- Ends the travel of a placement head's lift carriage when it overruns its stroke. There is one at each end, so 1,600 a year.
- It is glued into a pocket milled 2 mm deep into the floor of the head's aluminium frame; the pocket's bottom is the stop's bed.
- The carriage strikes with a flat lug 7 mm wide, whose lower edge is 5 mm above the stop's bed.
- A wall backs the stop 8.5 mm behind the place where the lug must first touch.
- A steel rail runs beside it, 0.5 mm from the lug's inner edge.
- The carriage's underside passes 13 mm above the bed.
- Worst loads: arrival at 0.4 m/s, and a stalled drive pushing with 190 N.
- Grease from the rail can reach it; indoor temperatures.

Grease rules out natural rubber, so this is NBR, at 90 Shore A to hold a stall without folding.

The block is 8.5 mm long to fill the space between lug and wall, and 10 mm high, which leaves 3 mm under the passing carriage. The lug meets its upper 5 mm. At 7 mm wide and 1 mm clear of the rail, it covers 6.5 mm of the lug. Once its rounded corners have flattened, a stall presses with 190 / (6.5 × 5) = 5.8 MPa.

With one outline through its whole height, it can be cut by water jet from 10 mm sheet, which needs no mould. A steel cutting rule would leave a block this hard, and higher than it is wide, with hollow sides. The 2 mm corner radii suit a pocket made with a small end mill. Both ends of the travel use the same piece.

The model, in CadQuery:

```python
"""End stop."""

import cadquery as cq

STOP_W = 7
STOP_L = 8.5
STOP_H = 10
STOP_R = 2

# 90 Shore A
stop = (
    cq.Workplane("XY")
    .rect(STOP_W, STOP_L)
    .extrude(STOP_H)
    .edges("|Z")
    .fillet(STOP_R)
)

result = stop
```
